We need the piece that ties a castor to the base rail of a wheeled therapy frame. The rail is steel box tube, 40 mm wide, 30 mm high, with 2 mm walls. Take its underside as datum. The castor has an M12 stem with 15 mm of thread and a hexagon shoulder 20 mm across its corners, which may sit up to 5 mm below the datum. Nothing may stand above the rail, and below it there is a space 37 mm across.

On an uneven floor one castor carries 550 N, and its wheel trails the stem by 25 mm. A knock adds 150 N sideways at the floor, 89 mm below the shoulder. Frames are welded, coated and then rolled over door sills for years. 480 a year.

The two loads bend the stem with 550 × 0.025 + 150 × 0.089 = 27 N·m. A nut on the lower wall alone would leave 2 mm of sheet to take that. So the boss passes through the whole rail and is welded to both walls. Their middles are 28 mm apart, which turns the moment into a pair of forces of about 970 N.

It is turned from S235 bar, which welds readily to the rail. The body is 21.7 mm across, for a 22 mm hole. A flange of 30 × 3 mm seats it against the underside and gives the castor's shoulder a flat face wider than itself. The top ends flush with the rail, with a 1 mm chamfer for the weld.

The M12 thread is 18 mm long, so the 15 mm stem engages fully. Above it the bore opens to 13 mm, which keeps the tapping short.

The part in build123d (millimetres):

```python
"""Castor boss."""

import math
from functools import cache
from build123d import *

RAIL_H = 30
BOSS_D, BOSS_THREAD, BOSS_RELIEF, BOSS_FLANGE, BOSS_T = 22, 15, 13, 30, 3  # welded into both walls of the rail


def face_of(turns):
    """A face from corners given as (entry, middle or None, exit), joined by straight lines."""
    edges = []
    for (a, m, b), following in zip(turns, turns[1:] + turns[:1]):
        if m is not None:
            edges.append(Edge.make_three_point_arc(a, m, b))
        if (following[0] - b).length > 1e-6:
            edges.append(Edge.make_line(b, following[0]))
    face = Face(Wire(edges))
    return face if face.normal_at().Z > 0 else -face


def rounded(corners):
    """A polygon with corners (x, y) or (x, y, radius)."""
    turns, points = [], [Vector(*c[:2]) for c in corners]
    for k, (corner, p) in enumerate(zip(corners, points)):
        r = corner[2] if len(corner) > 2 else 0
        u, v = (points[k - 1] - p).normalized(), (points[(k + 1) % len(points)] - p).normalized()
        half = math.radians(u.get_angle(v)) / 2
        turns.append((p + u * (r / math.tan(half)), p + (u + v).normalized() * (r / math.sin(half) - r), p + v * (r / math.tan(half))) if r else (p, None, p))
    return face_of(turns)


def turned(profile):
    """Revolves a half section of (radius, z) about Z."""
    revolve(Plane.XZ * rounded(profile), Axis.Z)


def castor_boss_profile():
    r = BOSS_D / 2 - 0.15
    return [(6, -BOSS_T), (BOSS_FLANGE / 2, -BOSS_T), (BOSS_FLANGE / 2, 0), (r, 0), (r, RAIL_H - 1), (r - 1, RAIL_H), (BOSS_RELIEF / 2, RAIL_H), (BOSS_RELIEF / 2, BOSS_THREAD), (6, BOSS_THREAD)]


@cache
def make_castor_boss():
    with BuildPart() as boss:
        turned(castor_boss_profile())
    return boss.part


result = make_castor_boss()
```
